The brass body of our robot torch is live, up to 350 A and 113 V. The metal clamp round it must stay dead. Design what separates them and still holds the torch true.

Datum: the body's rear shoulder, 49 mm across; z forward. From there the body is 32 mm across. A 3 mm dowel stands 5 mm out of the shoulder at radius 21, −45°. The clamp has a 38 mm bore from z 12 to 50, and a 3 mm dowel standing 5 mm rearward at radius 22.5, 90°. It squeezes with about 11 MPa.

A handle shell with a 52.2 mm bore slides over the rear as far as z 12. Three M3 × 8 screws hold it at z 6, at 30°, 150° and 270°, with 3 mm under their heads. In front, a live nut starts at z 54, inside a plastic grip that starts at z 51 with a 39 mm bore. The body is water-cooled. 400 a year.

It has to insulate, take a steady squeeze without creeping, and hold threads. Phenolic laminate does all three, where a thermoplastic would slowly relax under the clamp. It is turned from rod.

The sleeve is 37.96 mm outside and 32.06 inside, which leaves a wall of nearly 3 mm. Behind it a 52 mm flange, 12 mm thick, sits between shoulder and clamp. It carries the handle, with three blind M3 holes that stop about 2.5 mm short of the bore. Each of its faces has a 3.02 mm dowel hole, 6 mm deep, so body and clamp are clocked to each other through the laminate and never touch.

In front a tapered nose runs on to z 53, 2 mm into the nut's plastic grip. The live brass there lies out of reach under the grip, and the path over the surface from clamp to body is about 5 mm. The shortest way to live brass is 4 mm, through the air from the clamp's front edge to the nut.

CAD program (CadQuery, mm):

```python
"""Torch bush. z runs forward from the rear end of the handle, so the body's shoulder lies at z 94."""

import math
import cadquery as cq


def polar(radius, degrees):
    return radius * math.cos(math.radians(degrees)), radius * math.sin(math.radians(degrees))


PITCH = {3: 0.5, 4: 0.7, 5: 0.8, 6: 1, 8: 1.25, 10: 1.5}
PIN = 3
PIN_PLAY = 0.02
PIN_HOLE = 6
FIT = 0.02  # a side, off every spigot
CLAMP_X = 148
CLAMP_BORE = 38
HANDLE_X = 42
BODY_SHOULDER = 94
CLAMP_Z = CLAMP_X - HANDLE_X
BUSH_PIN = (0, 22.5, CLAMP_Z)
BODY_PIN = (*polar(21, -45), BODY_SHOULDER)
TORCH_BUSH = ([(25.5, BODY_SHOULDER), (26, BODY_SHOULDER + 0.5), (26, CLAMP_Z), (CLAMP_BORE / 2 - FIT, CLAMP_Z), (CLAMP_BORE / 2 - FIT, 144), (17.8, 147)],
              [(16.5, BODY_SHOULDER), (16.03, BODY_SHOULDER + 0.5), (16.03, 147)])
HANDLE_SCREW = (26, 0, CLAMP_Z - 6)
HANDLE_SCREW_SIZE, HANDLE_SCREW_GRIP, HANDLE_SCREW_LENGTH = 3, 3, 8
HANDLE_TURNS = [30 + 120 * k for k in range(3)]


def turned(profile, origin=(0, 0, 0)):
    """Revolves (radius, height) corners about the vertical through the origin."""
    return cq.Workplane("XZ", origin=origin).polyline(profile).close().revolve(360, (0, 0, 0), (0, 1, 0))


def tapped(spot, size, grip, length):
    """The cutter for a blind tapped hole that runs in along -X from the spot."""
    pitch = PITCH[size]
    thread = math.ceil(length - grip + 1.5 * pitch)
    drilled = thread + 2 * pitch
    core = (size - pitch) / 2
    return (
        cq.Workplane("XY", origin=spot)
        .polyline([(-drilled - 0.36 * core, 0), (-drilled, core), (-thread, core),
                   (-thread, size / 2), (0.5, size / 2), (0.5, 0)])
        .close()
        .revolve(360, (0, 0, 0), (1, 0, 0))
    )


def dowelled(spot, way):
    """The cutter for a blind reamed dowel hole that runs up (way 1) or down (way -1) from the spot."""
    r = (PIN + PIN_PLAY) / 2
    return turned([(0, 0), (r, 0), (r, way * PIN_HOLE), (0, way * (PIN_HOLE + 0.6 * r))], spot)


outside, inside = TORCH_BUSH
bush = turned(outside + inside[::-1])
bush = bush.cut(dowelled(BUSH_PIN, -1)).cut(dowelled(BODY_PIN, 1))

handle_hole = tapped(HANDLE_SCREW, HANDLE_SCREW_SIZE, HANDLE_SCREW_GRIP, HANDLE_SCREW_LENGTH)
for turn in HANDLE_TURNS:
    bush = bush.cut(handle_hole.rotate((0, 0, 0), (0, 0, 1), turn))

result = bush
```
